Wrist joints of our robot need a part that holds the motor's stator, its rear bearing and the brake in line. Measure from the front face, z = 0.

The stator is 50 mm across, its core from z = 5.5 to 19.5, with 46.8 mm windings reaching 4 mm past each end. A front shield centres in the same bore. The rear bearing, 20 x 32 x 7, starts at z = 25 with a 1.5 mm wave spring behind it, 100 N. The front is clamped between that shield, with an 80 mm reducer before it, and a bulkhead at z = 2.5 by twelve M3 on a 74 mm circle, first at 15°; the bulkhead's bore is 67.

On the rear face, z = 35: a 48 mm brake on three M2.5, 41 mm circle, from 60°; three M3 at 90° and three at 46°, radius 28; and a bridge piloted on 64 mm. The motor's plug, 10.5 x 5 with rounded corners, passes rearward at 120°. Peak torque 0.7 N m. 900 a year.

Stator and bearing must share one axis, or the rotor's air gap goes uneven. Turning both bores in one piece of 6061 does that, and aluminium also carries the motor's heat to the clamped flange.

The stator sits in a 50.05 mm bore, the extra 0.05 being for adhesive, and stops on a step at the end of its core. A 2 mm sleeve round it is enough for 0.7 N m and slips easily through the bulkhead. The front flange is 2.5 mm thick and 79.92 mm across. It stays loose in the housing because the shield does the centring.

The rear is a 64 mm disc, 9.5 mm thick, that gives the M3 holes 7 mm of depth. The bearing's bore ends in a 1.5 mm lip for the spring to push on.

A 13 x 6 mm slot at 120° lets the plug through, so the motor's lead needs no joint inside. It is milled after turning, together with the drilling.

The part in build123d (millimetres):

```python
"""Small motor carrier. It is drawn in its joint's frame: the front face, the brief's z = 0, lies at z = 46 here, and the rear face at z = 81."""

from build123d import *

LEAD_IN = 0.5
MOTOR_PLAY = 0.08
DRAW = 0.1  # a coupling's countersinks lie this much further from its face than the threads, so that the heads pull the faces tight
SEAL_SINK = 0.5
O_RING_GROOVE = {1: (1.5, 0.75), 1.5: (2, 1.15)}
SEAM_SLANT = 23
REDUCER_SCREWS = 12
PILLARS = 3
BRIDGE_SCREW_START = 46
PILLAR_START = 60
READER_START = 90
MOTOR_LEAD_ANGLE = 120
PLUG_SLOT = 13, 6  # in the motor carrier; it passes the phase plug, 10.5 x 5
BEARING_WIDTH = 7
WAVE_SPRING = 1.5
BOARD = 1.6
READER_GAP = 0.5
PILLAR_STUD = 6
REDUCER_RECESS = 2
GROOVE_W = 1.6
CARRIER_WALL, CARRIER_HEAD, STATOR_BOND = 2, 9.5, 0.05  # the sleeve round the stator, and the disc that takes brake and bridge
DECK = 4
BRIDGE_SKIRT = 2
BRIDGE_SCREW = 30
BRIDGE_THREAD = 6
UNDER_BOARD = 2.5
CODE_HUB = 0.5
EFFICIENCY = 0.75  # of a reducer under load
CLEARANCE = {2.5: 2.9, 3: 3.4, 4: 4.5, 6: 6.6, 8: 9}


class Joint:
    """A joint module. z runs from the output face to the cap; the side port points along +x."""

    def __init__(self):
        # The torque that motor and reducer bear without a pause while holding or at welding speeds; at 2000 rpm the reducer's full life allows at_speed.
        self.rated = min(self.mean_limit, int(self.motor_torque * self.ratio * EFFICIENCY))
        self.r = self.d / 2
        self.spigot_h = self.ring_h + self.band_h
        self.coupling_z = self.ring_h + self.band_h / 2 - DRAW
        self.dowel_r = (self.spigot_d + self.spigot_bore) / 4
        self.nose_z = self.spigot_h + 0.5
        self.output_z = self.nose_z + self.floor
        self.race_z = self.output_z + self.output_h
        self.shield_z = self.race_z + self.race_h
        self.spline_top = self.shield_z - REDUCER_RECESS - 1.2
        self.recess_d = self.output_d + 1
        self.carrier_z = self.shield_z + self.flange
        self.seat_z = self.carrier_z + self.flange
        self.bulkhead_top = self.seat_z + self.bulkhead_h
        self.front_bearing_z = self.carrier_z - self.lip - BEARING_WIDTH
        self.groove_z = self.front_bearing_z - GROOVE_W
        self.shaft_z = self.front_bearing_z - 2
        self.wave_web_z = self.shaft_z - 4
        self.wave_z = self.output_z + 3.5
        self.seal_z = self.wave_z + SEAL_SINK
        self.sleeve_z = self.output_z + 2
        self.o_ring_sink = O_RING_GROOVE[self.cord][1] / 2
        self.stack_z = self.carrier_z + 1.5 + self.winding
        self.stack_top = self.stack_z + self.stack
        self.rear_bearing_z = self.stack_top + self.winding + 1.5
        self.shaft_room_z = self.carrier_z + 2, self.rear_bearing_z - 3
        self.spring_z = self.rear_bearing_z + BEARING_WIDTH
        self.brake_z = self.spring_z + WAVE_SPRING + self.lip
        self.reader_z = self.brake_z + self.pillars[0]
        self.motor_ring_z = self.reader_z - READER_GAP - self.code_h
        self.output_ring_z = self.reader_z + BOARD + READER_GAP
        self.deck_z = self.output_ring_z + self.code_h + CODE_HUB
        self.deck_top = self.deck_z + DECK
        self.tube_top = self.deck_top + 1
        self.tube_ends = [Pos(0, 0, self.nose_z) * Rot(180, 0, 0), Pos(0, 0, self.tube_top)]
        self.plug_slot = Rot(0, 0, MOTOR_LEAD_ANGLE) * Pos(self.lead_r - 0.5, 0, self.brake_z) * Rot(0, 0, 90)
        self.bridge_d, self.bridge_bore = self.carrier_d + 2 * BRIDGE_SKIRT, self.brake_d + 1
        self.bridge_screw_z = self.brake_z - BRIDGE_THREAD + BRIDGE_SCREW
        self.board_z = self.deck_top + UNDER_BOARD
        self.board_top = self.board_z + BOARD
        self.edge_r = self.board_d / 2 - 0.5
        self.well_z = self.board_top + self.pillars[1]
        self.pad_place = Rot(0, 0, MOTOR_LEAD_ANGLE) * Pos(self.phase_r + 2, 0, self.deck_top)
        self.port = Pos(self.port_x, 0, self.port_z) * Rot(0, 90, 0)
        self.seam = Plane(Pos(0, 0, self.seam_z) * Rot(0, -SEAM_SLANT, 0))


class Small(Joint):
    name = "Small"
    d, length, port_z, port_x, port_d, blend, seam_z, bevel, badge_d = 90, 121, 60, 60, 86, 3.5, 93, 5, 42
    ring_d, ring_h, band_h, band_seat = 88, 3.5, 8, 85
    wall, spigot_d, spigot_bore, floor, bulkhead_h, bulkhead_bore = 3, 78, 64, 5, 8.5, 67
    m, small_m, coupling_screw, reducer_screw, output_screw, brake_screw, cap_screw = 3, 2.5, 10, 30, 10, 16, 5  # screws
    size, ratio, at_speed, mean_limit, peak = 17, 101, 24, 39, 54  # reducer: N m at 2000 rpm, on average and at peak
    reducer_d, reducer_pcd, race_h, output_d, output_pcd, output_h, pilot_d, hat_d = 80, 74, 17, 60, 54, 9.5, 45, 44
    cord, flange_o_ring, shield_o_ring, track_d = 1, 46, 63, 15  # the seals of the grease chamber
    stator_d, stator_bore, stack, winding, rim, rotor_bore, motor_torque = 50, 35, 14, 4, 1.6, 26, 0.42
    flange, carrier_d, lip, lead_r, lead_hole = 2.5, 64, 1.5, 21, 5
    front_bearing, rear_bearing, tube_bearing, preload, seal_d = (25, 37), (20, 32), (12, 18), 100, 68  # 6805, 6804 and 6701; N
    shaft_bore, shaft_room, wave_pcd, flats, code_seat = 14, 21.5, 19.3, 17, 16
    brake_d, brake_h, brake_pcd, brake_torque = 48, 11, 41, 0.5
    code_d, code_h, tube_d, tube_bore = 30, 3, 13, 9.5  # encoder rings and cable tube
    motor_shim_d, output_shim_d = 22, 18  # DIN 988
    pillar_r, pillars, leg_w, pad, board_d, board_hole = 28, (15, 5), 16, (12, 26), 78, 16
    power_d, motor_lead_d, lanes, phase_r, loop_r, bight_r = 2.1, 3, (1.5, -2.3), 23, 18, 26  # harness
    link_d, link_bore, link_wall, link_flange_h, link_web, link_relief = 76, 62, 2, 22, 6, 0  # the link tube at this size's port


SMALL = Small()


def profile(*corners, plane=Plane.XZ):
    """A closed outline through (radius, z) corners; a third number chamfers that corner or, if negative, rounds it."""
    with BuildSketch(plane) as outline:
        Polygon(*[c[:2] for c in corners], align=None)
        for x, y, size in (c for c in corners if len(c) == 3):
            corner = outline.vertices().sort_by_distance((x, y, 0))[0]
            chamfer(corner, size) if size > 0 else fillet(corner, -size)
    return outline.sketch


def circle_of(radius, count, z=0, start=0):
    return [Rot(0, 0, start + k * 360 / count) * Pos(radius, 0, z) for k in range(count)]


def reader_places(j, z):
    return circle_of(j.pillar_r, PILLARS, z, READER_START)


def bridge_screw_places(j, z):
    return circle_of(j.pillar_r, PILLARS, z, BRIDGE_SCREW_START)


def brake_screw_places(j, z):
    return circle_of(j.brake_pcd / 2, PILLARS, z, PILLAR_START)


def reducer_screw_places(j, z):
    return circle_of(j.reducer_pcd / 2, REDUCER_SCREWS, z, 180 / REDUCER_SCREWS)


j = SMALL

stator, seat, rim, spring_top = (j.stator_d + STATOR_BOND) / 2, j.rear_bearing[1] / 2, (j.reducer_d - MOTOR_PLAY) / 2, j.brake_z - j.lip
winding, sleeve, head_z = (j.stator_d - j.rim) / 2, j.stator_d / 2 + CARRIER_WALL, j.brake_z - CARRIER_HEAD
with BuildPart() as part:
    outline = profile((stator, j.carrier_z, LEAD_IN), (rim, j.carrier_z, 0.3), (rim, j.seat_z), (sleeve, j.seat_z), (sleeve, head_z), (j.carrier_d / 2, head_z),
                      (j.carrier_d / 2, j.brake_z, LEAD_IN), (seat - 2.5, j.brake_z), (seat - 2.5, spring_top), (seat, spring_top), (seat, j.rear_bearing_z, LEAD_IN),
                      (winding, j.rear_bearing_z), (winding, j.stack_top), (stator, j.stack_top))
    revolve(outline, Axis.Z)
    with Locations(reducer_screw_places(j, j.seat_z)):
        Hole(CLEARANCE[j.m] / 2)
    with Locations(reader_places(j, j.brake_z) + bridge_screw_places(j, j.brake_z)):
        Hole(1.5, PILLAR_STUD + 1)
    with Locations(brake_screw_places(j, j.brake_z)):
        Hole(j.small_m / 2, 12)
    with BuildSketch(Plane(j.plug_slot)):
        SlotOverall(*PLUG_SLOT)
    extrude(amount=j.rear_bearing_z - j.brake_z, mode=Mode.SUBTRACT)

result = part.part
```
